- Connects a nylon propeller to its steel-keyed shaft, in seawater. 12 a year.
- Datum: the hub's aft face. The shaft is 20 mm with a 6 x 6 x 50 mm key that stands 2.5 mm proud, from 6 to 56 mm.
- An M16 nut on a 30 mm washer clamps at 0. A 38 mm sleeve on the shaft backs the hub at 60 mm.
- The propeller has a 36.3 mm bore from 0 to 50 mm, then a 94 mm recess open to the front.
- Six M6 screws on a 72 mm circle come through it from aft and reach 8.4 mm past its seat.
- Torque 40 Nm, peaks of 60 Nm; 600 N of forward thrust.

Nylon creeps under a nut and crushes at a key, so metal has to take both. The hub runs the full 60 mm from washer to sleeve, and the nut clamps no nylon. Grade 2 stands seawater bare.

It is turned as a 36 mm sleeve with a 92 mm flange, 10 mm thick, at the front. The propeller pushes forward against this flange, so thrust does not pull on the screws. They carry torque only: 60 Nm / 0.036 m / 6 = 278 N each at peak. The flange is tapped right through, which gives the 8.4 mm of thread its full depth.

The keyway is broached through the bore. At 60 Nm the key carries 6,000 N over 44 by 2.5 mm, or 55 MPa. About 5 mm of wall remains over the keyway.

The part in build123d (millimetres):

```python
"""Propeller hub. Takes the key and the nut's clamp, so that the nylon bears only its six screws."""

import math
from build123d import *

HUB_SLEEVE, HUB_FLANGE, HUB_PCD = (36, 60), (92, 10), 72
PROP_KEY = (6, 6, 50)
PITCH = {2.5: 0.45, 3: 0.5, 4: 0.7, 5: 0.8, 6: 1, 8: 1.25, 10: 1.5, 12: 1.75, 16: 2}


def circle_of(pcd, count, start=0, z=0, down=False):
    """Places on a bolt circle, on a face that looks up or down."""
    return [Rot(0, 0, start + 360 * k / count) * Pos(pcd / 2, 0, z) * Rot(180 * down, 0, 0) for k in range(count)]


def contour(points):
    return Face(Wire.make_polygon([(r, 0, z) for r, z in points]))


def steps(outside, inside=(), edge=0.5):
    """Half the section of a turned piece, with chamfered edges. Each step is (diameter, the z where it ends), from z = 0 up."""
    def stairs(rows):
        starts = [0, *(z for _, z in rows)]
        return [point for (d, z), start in zip(rows, starts) for point in ((d / 2, start), (d / 2, z))]

    corners = [Vector(p) for p in stairs(outside) + stairs(inside or [(0, outside[-1][1])])[::-1]]
    points = []
    for before, here, after in zip(corners[-1:] + corners, corners, corners[1:] + corners[:1]):
        size = min(edge, 0.3 * (here - before).length, 0.3 * (after - here).length)
        if here.X and size >= 0.15 and (here - before).cross(after - here).Z > 0:
            points += [here + (other - here).normalized() * size for other in (before, after)]
        else:
            points.append(here)
    return contour([(p.X, p.Y) for p in points])


def sink(piece, outline, **hole):
    """Cuts a hole at each current place, and notes it on the piece for the drilling programs."""
    for place in Locations(Location()).locations:
        piece.__dict__.setdefault("holes", []).append(dict(hole, at=place.position, along=-Plane(place).z_dir))
    add(Solid.revolve(contour([(0, outline[0][1]), *outline]), 360, Axis.Z), mode=Mode.SUBTRACT)


def tapped(piece, thread, reach, through=0):
    """A tapped hole for a screw that goes reach into it; through is the thickness where the drill breaks out."""
    d, pitch = thread if isinstance(thread, tuple) else (thread, PITCH[thread])
    core = round(d - pitch, 1) if d < 13 else round(2 * (d - pitch)) / 2
    length = min(reach + 2 * pitch, through or math.inf)
    depth = through or length + 2 * pitch
    floor = [(core / 2, -length), (core / 2, -depth)] * (depth > length) + [(0, -depth - 0.18 * core * (not through))]
    sink(piece, [(d / 2, 0), (d / 2, -length), *floor], d=core, depth=depth, blind=not through, tap=d, pitch=pitch, length=length)


def finished(piece):
    piece.part.holes = getattr(piece, "holes", [])
    return piece.part


def keyed_bore(d, key):
    with BuildSketch() as bore:
        Circle(d / 2)
        Rectangle(d / 2 + key[1] / 2 - 0.2, key[0], align=(Align.MIN, Align.CENTER))
    return bore.sketch


d, length = HUB_SLEEVE
with BuildPart() as p:
    revolve(steps([(d, length - HUB_FLANGE[1]), (HUB_FLANGE[0], length)], [(20, length)]), Axis.Z)
    extrude(keyed_bore(20, PROP_KEY), length, mode=Mode.SUBTRACT)
    with Locations(*circle_of(HUB_PCD, 6, z=length)):
        tapped(p, 6, HUB_FLANGE[1], through=HUB_FLANGE[1])

result = finished(p)
```
